- Floor and lower walls of an equipment module under a drone. Datum: fuselage centre in the arm plane; y aft, z up.
- Upper shell: meets it at z = -56.5 from the rear to y = -90, then down to z = -69.5 at y = -137 and level to the front. Two 2.9 mm tapping screws go up into it at (±31, -124).
- M3 spacers end at z = -68.5, at (±47, -82) and (±47, 44). Payload dampers with 12 mm metal flanges are screwed up against them from z = -71; a landing pulls 35 N in all.
- Radio 56 x 70 mm at y = 6, M2 screws on 48 x 62 mm; its 42 x 52 mm fins, 7 mm deep, need open air.
- Facing forward at z = -69.5: sensor 30 x 33 mm at x = -30.5, and a 13 mm lens at x = 0.
- Rangefinder with a 10 mm lens looks down at (23, -137).
- Two antenna jacks, 4.83 mm thread, point down at (±44, -105).
- The payload's cable, 3 mm thick, goes down through the floor at (0, -61).
- Rain. 100 a year.

Six devices want seats at different heights, and only 100 tubs are needed a year. Sintered PA12 gives all the seats in one piece without tooling. Walls are 2 mm.

The floor lies at z = -71 under the radio and drops to -95 at the nose, which makes room for the sensor and the rangefinder. The M2 screws come from below, with 3 mm of plastic under each head. The radio's fins pass an opening 0.4 mm larger all round.

At the spacers the floor is 2.5 mm thick and lies clamped between metal faces. The 35 N then goes from damper to spacer through the screw and doesn't bend the floor. The nylon will creep, so those screws need thread lock.

Each antenna jack sits in a well 7.2 mm wide and 6.5 mm deep, on a 2 mm panel. A raised rim laps 1.5 mm over the upper shell and keeps the two in line. Alone it wouldn't keep rain out: its 0.15 mm gap opens upward and catches what runs down the shell, and the 0.2 mm gaps round sensor and lens would let in more. So neutral-cure silicone sealant fills all these gaps, a 1 mm bead along the whole seam and round sensor and lens, laid as the module is closed. The seam includes the plain joint on both sides of the lens, where the rim stops 13.9 mm from the centre line. The sealant is an alkoxy grade, because oxime grades can crack the polycarbonate cases of sensor and camera. Whoever opens the module slits the bead, and lays a new one on closing. A 2.5 mm drain opens at the lowest level.

The model, in CadQuery:

```python
"""Module tub."""

import cadquery as cq

CORNERS = [(-1, -1), (1, -1), (1, 1), (-1, 1)]
SIDES = (1, -1)
PRINT_GAP = 0.2
SEAM_GAP = 0.4
CLEAR = {2: 2.4, 2.5: 2.9, 3: 3.4, 4: 4.5}
DRAIN_D = 2.5
SHEET_T = 1.5
SHOULDER_X, SHOULDER_Y, WAIST_X = 62.5, 90, 53.5
WHIP_X, WHIP_Y, WHIP_Z = 44, -105, -84
WHIP_BOSS_D, WHIP_WELL, WHIP_PANEL_T = 10, (7.2, 6.5), 2
SSMA_D = 4.83
FRAME_IN = 44
FRAME_T = 6
FRAME_HALF_H = 39
FRAME_MID = FRAME_IN + FRAME_T / 2
RAIL_YS = (-82, -44, 44, 82)
HANGER_YS = RAIL_YS[0::2]
FLOOR_Z = -FRAME_HALF_H - SHEET_T
MODULE_FRONT, MODULE_REAR, MODULE_HALF, MODULE_KNEE_Y = -149, 51, 48.5, -110
MODULE_Z, POD_BOX_Z, MODULE_BROW_Z, MODULE_TOP = -71, -95, -49, -39
MODULE_CHAMFER, MODULE_RAMP_Y, MODULE_WALL, MODULE_R = (11, 9), -124, 2, 2.5
LENS_Z = -69.5
MODULE_SEAM = [(-170, LENS_Z), (-137, LENS_Z), (MODULE_KNEE_Y, -61.5), (-SHOULDER_Y, -56.5), (70, -56.5)]
RIB_OUT, RIB_HALF, BROW_HALF, BROW_OUT = 1.3, 1.5, 12, 1.6
FLANK_RIB_Y, FLANK_RIB_Z = (-85, -73), (-62, -41)
MODULE_SCREW = (31, -124, -68)
SENSOR_X = -30.5
SENSOR = (30, 18, 33)
SENSOR_R = 6
SENSOR_OUT = 2.5
CAMERA, CAMERA_LENS_D, CAMERA_RING_D, CAMERA_OUT = 19, 13, 17.5, 3.5
RANGER_AT = (23, -137)
RANGER_LENS_D = 10
RADIO_Y = 6
RADIO_HOLES = (48, 62)
RADIO_FINS = (42, 52, 7)
MODULE_PORT_D, MODULE_PORT_Y, MODULE_DRAIN = 14, -61, (-8, -128)
UNIT_SEAT = 3
HANGER_L = 28


def corners(size, x=0, y=0):
    return [(x + sx * size[0] / 2, y + sy * size[1] / 2) for sx, sy in CORNERS]


# Screws enter from below: each head bears at x, y, z.
HANGERS = [(s * FRAME_MID, y) for s in SIDES for y in HANGER_YS]
WHIPS = [(s * WHIP_X, WHIP_Y, WHIP_Z) for s in SIDES]
SENSOR_Y, CAMERA_Y = MODULE_FRONT - SENSOR_OUT + SENSOR[1] / 2, MODULE_FRONT + MODULE_WALL + 0.5 + CAMERA / 2
MODULE_SCREWS = [(s * MODULE_SCREW[0], *MODULE_SCREW[1:]) for s in SIDES]
SENSOR_SCREWS = [(SENSOR_X + 2.5 + s * 5, SENSOR_Y + 1.5, LENS_Z - SENSOR[2] / 2 - UNIT_SEAT) for s in SIDES]
CAMERA_SCREWS = [(0, CAMERA_Y + s * 4.5, LENS_Z - CAMERA / 2 - UNIT_SEAT) for s in SIDES]
RANGER_SCREWS = [(RANGER_AT[0] + s * 8.5, RANGER_AT[1], POD_BOX_Z) for s in SIDES]
RADIO_SCREWS = [(x, y, MODULE_Z) for x, y in corners(RADIO_HOLES, 0, RADIO_Y)]


def block(x, y, z):
    """A box between two values on each axis."""
    return cq.Workplane("XY", origin=(x[0], y[0], z[0])).box(x[1] - x[0], y[1] - y[0], z[1] - z[0], centered=False)


def posts(places, d, z0, z1):
    """A cylinder along z of each place, from z0 to z1 above it."""
    return (
        cq.Workplane("XY", origin=(0, 0, z0))
        .pushPoints(places)
        .cylinder(z1 - z0, d / 2, centered=(True, True, False))
    )


def lens_post(d, y0, y1):
    """A cylinder on the camera's axis, from y0 to y1 ahead of the module's front."""
    return cq.Workplane("XZ", origin=(0, MODULE_FRONT - y0, LENS_Z)).circle(d / 2).extrude(y1 - y0)


def sideways(points, half=200):
    """A (y, z) polygon, extruded across the aircraft."""
    return cq.Workplane("YZ", origin=(-half, 0, 0)).polyline(points).close().extrude(2 * half)


def lengthways(points, y0, y1):
    """An (x, z) polygon, extruded along the aircraft."""
    return cq.Workplane("XZ", origin=(0, y1, 0)).polyline(points).close().extrude(y1 - y0)


def inset_line(points, inset):
    """An open polyline, moved to its left by inset."""
    ways = [cq.Vector(b[0] - a[0], b[1] - a[1]).normalized() for a, b in zip(points, points[1:])]
    normals = [cq.Vector(-w.y, w.x) for w in ways]
    pairs = zip([normals[0], *normals], [*normals, normals[-1]])
    shifts = [(m + n) * (inset / (1 + m.dot(n))) for m, n in pairs]
    return [(p[0] + s.x, p[1] + s.y) for p, s in zip(points, shifts)]


def module_skin(inset=0.0):
    shoulder, rear = (SHOULDER_X - 1, -SHOULDER_Y), (WAIST_X + 1.5, MODULE_REAR)
    plan = (
        cq.Workplane("XY", origin=(0, 0, POD_BOX_Z - 5))
        .moveTo(-MODULE_HALF, MODULE_FRONT)
        .lineTo(MODULE_HALF, MODULE_FRONT)
        .lineTo(MODULE_HALF, MODULE_KNEE_Y)
        .lineTo(*shoulder)
        .threePointArc((WAIST_X - 0.5, 0), rear)
        .lineTo(-rear[0], rear[1])
        .threePointArc((0.5 - WAIST_X, 0), (-shoulder[0], shoulder[1]))
        .lineTo(-MODULE_HALF, MODULE_KNEE_Y)
        .close()
    )
    if inset:
        plan = plan.offset2D(-inset)
    side = [(MODULE_FRONT - 10, POD_BOX_Z), (MODULE_RAMP_Y, POD_BOX_Z), (-SHOULDER_Y, MODULE_Z), (MODULE_REAR + 10, MODULE_Z)]
    brow = [(MODULE_REAR + 10, MODULE_TOP), (MODULE_KNEE_Y, MODULE_TOP), (MODULE_FRONT - 10, MODULE_BROW_Z - 2.5)]
    skin = plan.extrude(80).intersect(sideways([*inset_line(side, inset), *inset_line(brow, inset)]))
    across, up = MODULE_CHAMFER
    edge = inset_line([(MODULE_HALF - 2 * across, POD_BOX_Z - up), (MODULE_HALF + 2 * across, POD_BOX_Z + 3 * up)], inset)
    for s in SIDES:
        corner = [(s * x, z) for x, z in (*edge, (edge[1][0], edge[0][1]))]
        skin = skin.cut(lengthways(corner, MODULE_FRONT - 10, MODULE_REAR))
    if not inset:
        skin = skin.edges().filter(lambda e: e.BoundingBox().zmin < MODULE_TOP - 0.1).fillet(MODULE_R)
    return skin


def below_seam():
    return sideways([*MODULE_SEAM, (MODULE_SEAM[-1][0], -120), (MODULE_SEAM[0][0], -120)])


def module_shell():
    height = (POD_BOX_Z + MODULE_R, MODULE_BROW_Z - MODULE_R)
    brow = [(BROW_HALF + BROW_OUT, MODULE_FRONT + 1), (BROW_HALF + BROW_OUT, MODULE_FRONT), (BROW_HALF, MODULE_FRONT - BROW_OUT)]
    brow_plate = (
        cq.Workplane("XY", origin=(0, 0, height[0] + 0.2))
        .polyline([*brow, *((-x, y) for x, y in reversed(brow))])
        .close()
        .extrude(height[1] - height[0] - 0.4)
    )
    return (
        module_skin()
        .union(brow_plate)
        .union(block((-BROW_HALF, BROW_HALF), (MODULE_FRONT - BROW_OUT - RIB_OUT, MODULE_FRONT), (LENS_Z - RIB_HALF, LENS_Z + RIB_HALF)))
        .union(lens_post(CAMERA_RING_D, -1, CAMERA_OUT))
        .cut(module_skin(MODULE_WALL))
    )


def make_module_tub():
    """Its rim keeps the upper shell in line; alkoxy silicone seals the seam, and the gaps round sensor and lens."""
    outer, inner = module_skin(-RIB_OUT), module_skin(1)

    rim = (
        sideways([*((y, z + RIB_HALF) for y, z in MODULE_SEAM), *((y, z - RIB_HALF) for y, z in reversed(MODULE_SEAM))])
        .intersect(outer)
        .cut(inner)
        .cut(block((-BROW_HALF - BROW_OUT - 0.3, BROW_HALF + BROW_OUT + 0.3), (-170, MODULE_FRONT + 5), (-90, -50)))
    )
    flank_ribs = block((-70, 70), FLANK_RIB_Y, (FLANK_RIB_Z[0], MODULE_SEAM[-1][1])).intersect(outer).cut(inner)
    rebate = module_skin(-0.15).cut(below_seam())

    radio_seat = (
        cq.Workplane("XY", origin=(0, RADIO_Y, MODULE_Z))
        .rect(RADIO_FINS[0] + 2 * MODULE_WALL, RADIO_FINS[1] + 2 * MODULE_WALL)
        .extrude(UNIT_SEAT)
        .edges("|Z")
        .fillet(2)
    )
    seats = (
        posts(MODULE_SCREWS, 8.6, -30, 3)
        .union(posts([*SENSOR_SCREWS, *CAMERA_SCREWS], 7, -20, UNIT_SEAT))
        .union(posts([*RANGER_SCREWS, *RADIO_SCREWS], 6, 0, UNIT_SEAT))
        .union(radio_seat)
        .union(posts(HANGERS, 8, MODULE_Z, FLOOR_Z - HANGER_L))
        .intersect(inner)
    )

    sensor_window = (
        cq.Workplane("XY")
        .box(SENSOR[0] + 2 * PRINT_GAP, 12, SENSOR[2] + 2 * PRINT_GAP)
        .edges("|Y")
        .fillet(SENSOR_R)
        .translate((SENSOR_X, MODULE_FRONT, LENS_Z))
    )
    radio_window = cq.Workplane("XY", origin=(0, RADIO_Y, MODULE_Z)).box(
        RADIO_FINS[0] + 2 * SEAM_GAP, RADIO_FINS[1] + 2 * SEAM_GAP, UNIT_SEAT, centered=(True, True, False)
    )

    return (
        module_shell()
        .intersect(below_seam())
        .union(rim)
        .union(flank_ribs)
        .cut(rebate)
        .union(seats)
        .union(posts(WHIPS, WHIP_BOSS_D, 0, WHIP_WELL[1] + WHIP_PANEL_T))
        .cut(sensor_window)
        .cut(lens_post(CAMERA_LENS_D + 2 * PRINT_GAP, -MODULE_WALL - 0.4, 6))
        .cut(posts(WHIPS, WHIP_WELL[0], -5, WHIP_WELL[1]))
        .cut(posts(WHIPS, SSMA_D + PRINT_GAP, 0, WHIP_WELL[1] + WHIP_PANEL_T))
        .cut(posts(MODULE_SCREWS, 6, -30, 0))
        .cut(posts(MODULE_SCREWS, CLEAR[3], 0, 3))
        .cut(posts([*SENSOR_SCREWS, *CAMERA_SCREWS], 4.4, -20, 0))
        .cut(posts([*SENSOR_SCREWS, *CAMERA_SCREWS, *RANGER_SCREWS, *RADIO_SCREWS], CLEAR[2], 0, UNIT_SEAT))
        .cut(posts([RANGER_AT], RANGER_LENS_D + 2 * PRINT_GAP, POD_BOX_Z, POD_BOX_Z + UNIT_SEAT))
        .cut(posts(HANGERS, CLEAR[3], MODULE_Z, FLOOR_Z - HANGER_L))
        .cut(posts([(0, MODULE_PORT_Y)], MODULE_PORT_D, MODULE_Z, MODULE_Z + MODULE_WALL))
        .cut(posts([MODULE_DRAIN], DRAIN_D, POD_BOX_Z, POD_BOX_Z + UNIT_SEAT))
        .cut(radio_window)
    )


result = make_module_tub()
```
